This piece keeps a hose reel's spool on its bearing when the hose pulls along the axle with up to 300 N. It slides on the 29.6 mm axle and bears on an acetal thrust washer, 50 mm outside and 30 mm inside; 2.5 mm outward from that bearing face lies the centre of a snap ring of 2 mm round wire, 32 mm over its outside, seated in a shallow round groove. The ring must not be able to spring out under load, and a 24 mm hexagon begins 5 mm from the bearing face; the place is visible and washed daily, and 1,500 are needed a year.

A round wire in a round groove tends to climb out when pushed sideways. The washer therefore has a 2 mm, 45° cone at the mouth of its bore. The cone lies over the ring with about 0.06 mm of room, so an end load also presses the ring inward and it cannot open.

The washer is 3 mm thick, which leaves 2 mm before the hexagon. The bore is 30 mm for a free fit on the axle. At 45 mm outside it covers most of the thrust washer, and 300 N over 884 mm² is only 0.34 MPa.

It is laser-cut from 304 sheet, and only the cone is turned. Tumbling removes the burrs and polishing suits its open place.

The model, in OpenSCAD:

```openscad
// Retaining washer: z = 0 is the outward face, with the cone; the bearing face is at z = PLATE.

$fn = 96;

PLATE = 3;
HUB_BORE = 30;
RETAINER_D = 45;
RING_CONE = 2;

rotate_extrude()
    polygon([
        [HUB_BORE / 2 + RING_CONE, 0],  // keeps the snap ring in its groove
        [RETAINER_D / 2, 0],
        [RETAINER_D / 2, PLATE],
        [HUB_BORE / 2, PLATE],
        [HUB_BORE / 2, RING_CONE]
    ]);
```
